A turntable disc, 640 mm across, rises 70 mm through a 650 mm opening in a fixed cover, and the gap that opens beneath it would expose gears and wiring. Design the part that closes it. It hangs from the disc and turns with it, and is held on a step in the disc's lower rim, 635.8 mm in diameter and 8 mm high. With the disc down, the cover's sheet lies between 5 and 9 mm above the disc's underside. No load acts on it beyond its own weight and an occasional hand. We need 300 a year.

The gap has to stay shut over the whole stroke, so the skirt is a plain hoop that always stands in the cover's opening.

It overlaps the disc's step by 8 mm and hangs 70 mm below the disc's underside, 78 mm in all. With the disc raised, the cover's lower face is 65 mm below the disc's underside, so the hoop still reaches 5 mm beneath it.

The outside is 640 mm, flush with the disc, which keeps 5 mm to the cover. The inside is 636 mm, 0.1 mm clear of the step all round for adhesive.

A strip of 2 mm 5052 aluminium, about 2 m long, is laser cut, rolled and welded shut. It weighs about 0.8 kg and needs no forming tool. The powder coat stops short of the bonded band, which stays bare.

The model, in CadQuery:

```python
"""Disc skirt, upright: its lower edge is at z = 0, and the disc's underside at z = 70."""

import cadquery as cq

STROKE = 70
DISC_D = 640
SKIRT_T, SKIRT_LAP = 2, 8  # it stays inside the cover over the whole stroke, so no gap opens under the disc

SKIRT_H = STROKE + SKIRT_LAP

result = (
    cq.Workplane("XY")
    .circle(DISC_D / 2)
    .circle(DISC_D / 2 - SKIRT_T)
    .extrude(SKIRT_H)
)
```
